- A removable hinge pin, used twice in a small indoor tug: once for the front castors' rocker, once for the drawbar.
- In both joints two cheeks, 100 mm apart over their outer faces, have 16.2 mm holes. The cheeks are 5 mm thick on the rocker and 6 mm on the drawbar.
- Between them a boss turns on two bronze bushes bored 16.03 mm and 20 mm long. Their centres lie at least 33.5 mm from the joint's middle.
- Motion: 3° each way, slow.
- Worst load: 2,200 N across one end, when a snagged cart pulls sideways in a bend.
- It must come out in service without a press, and can only be pushed in from one side.
- 120 a year.

The pin goes in from one side, so it has a head at one end and a clip groove at the other. The head is 22 mm across and 4 mm thick, too big for the 16.2 mm hole.

The shank is 15.97 mm, which leaves 0.06 mm in the bushes. It runs 100.8 mm to the groove, so the cheeks are never pinched. The groove is 12 mm across and 1.35 mm wide, for a standard DIN 6799 clip that a screwdriver removes. Beyond it 4 mm of full diameter backs the clip, with a 1 mm chamfer to find the holes.

The worse end takes 2,200 N. From the drawbar cheek's centre to the bush's centre is 13.5 mm, so the pin bends with 29.7 N m. Over 400 mm³ that is 74 MPa. C45 is turned and blackened without hardening, since the pin only rocks through a few degrees.

One length serves both joints, which saves a part number.

The model, in build123d:

```python
"""Pivot pin."""

from build123d import *

PIN_D = 15.97
PIN_SPAN = 100
PIN_HEAD_D = 22
PIN_HEAD_T = 4
CLIP_GROOVE_D = 12
CLIP_GROOVE_W = 1.35
PIN_PLAY = 0.8
PIN_TIP = 4
LEAD_IN = 0.5


def outline(points, radius=0):
    """A polygon, its corners rounded."""
    area = sum(a[0] * b[1] - a[1] * b[0] for a, b in zip(points, [*points[1:], points[0]]))
    with BuildSketch() as shape:
        Polygon(*(points if area > 0 else points[::-1]), align=None)
        if radius:
            fillet(shape.vertices(), radius)
    return shape.sketch


def turned(*profile):
    """A round body from the corners (diameter, z) of its half section; a third number chamfers that corner."""
    with BuildPart() as body:
        with BuildSketch(Plane.XZ) as half:
            add(outline([(p[0] / 2, p[1]) for p in profile]))
            for d, z, size in (p for p in profile if len(p) > 2):
                chamfer(half.vertices().sort_by_distance((d / 2, z, 0))[0], size)
        revolve(axis=Axis.Z)
    return body.part


groove, end = -PIN_SPAN - PIN_PLAY, -PIN_SPAN - PIN_PLAY - CLIP_GROOVE_W - PIN_TIP
with BuildPart() as pin:
    add(turned((0, PIN_HEAD_T), (PIN_HEAD_D, PIN_HEAD_T, LEAD_IN), (PIN_HEAD_D, 0), (PIN_D, 0), (PIN_D, groove), (CLIP_GROOVE_D, groove),
               (CLIP_GROOVE_D, groove - CLIP_GROOVE_W), (PIN_D, groove - CLIP_GROOVE_W), (PIN_D, end, 1), (0, end)))

result = pin.part
```
